- Fixed stub axle for one motor wheel of a warehouse robot; the wheel turns on it.
- Datum: w outward from the outer face of the mounting plate.
- Plate: 5 mm thick, bore 36 mm; nothing may stand out behind it.
- Cast hub against the plate: bore 26 mm, w 0 to 7.5. The axle must stay in it for good.
- Two 6004 bearings (20 x 42 x 12) side by side, w 8 to 32. The wheel must come off outwards by hand on site.
- A rubber cap closes the wheel at w 36.5.
- Load: 383 N in normal running, up to 765 N when braking throws the weight on two wheels, at w 22.
- 8,000 a year.

Stress isn't the problem here. The 20 mm journal leaves the hub at w 8, so 765 N acts 14 mm out: 765 x 14 / 785 = 14 MPa. Plain C45, turned from bar without hardening, is ample, as the bearings' inner rings don't turn on it.

Fits matter more. The 26 mm seat is 0.05 mm oversize and is pressed into the hub from behind. The journal is turned 0.01 to 0.023 mm under 20, so that the bearings slide off for a wheel change: their bores may themselves be 0.01 mm under, and an h6 journal, which may be a full 20, could grip them. The step between the two forms the inner bearing's shoulder.

Outside the bearings a 1.3 mm groove, 19 mm in diameter, takes a standard circlip, which alone holds the wheel once the cap is off.

The 36 mm head, 4.5 mm thick, sits in the plate's bore. It centres the wheel, carries its weight directly into the plate, and stays 0.5 mm below the back face.

CAD program (OpenSCAD, mm):

```openscad
// Axle.

$fn = 96;

AXLE_HEAD = 36;
AXLE_SEAT = 26;
BEARING_W0 = 8;
B6004 = [20, 27, 42, 12];
BEARING_W1 = BEARING_W0 + 2 * B6004[3];

AXLE_END = BEARING_W1 + 3.5;
AXLE_R = (B6004[0] - 0.01) / 2;  // the journal's largest size: the wheel slides on
AXLE_OUTLINE = [
    [AXLE_R - 0.8, AXLE_END], [AXLE_R, AXLE_END - 0.8], [AXLE_R, BEARING_W0],
    [AXLE_SEAT / 2 - 0.5, BEARING_W0], [AXLE_SEAT / 2 + 0.025, BEARING_W0 - 0.5], [AXLE_SEAT / 2 + 0.025, 0],
    [AXLE_HEAD / 2 - 0.03, 0], [AXLE_HEAD / 2 - 0.03, -4], [AXLE_HEAD / 2 - 0.53, -4.5],
];
AXLE_GROOVE = [19, BEARING_W1, BEARING_W1 + 1.3];  // DIN 471, 20 x 1.2

module axle() {
    diameter = AXLE_GROOVE[0];
    w0 = AXLE_GROOVE[1];
    w1 = AXLE_GROOVE[2];

    rotate_extrude()
        difference() {
            polygon(concat([[0, AXLE_END]], AXLE_OUTLINE, [[0, -4.5]]));
            translate([diameter / 2, w0])
                square([15 - diameter / 2, w1 - w0]);
        }
}

axle();
```
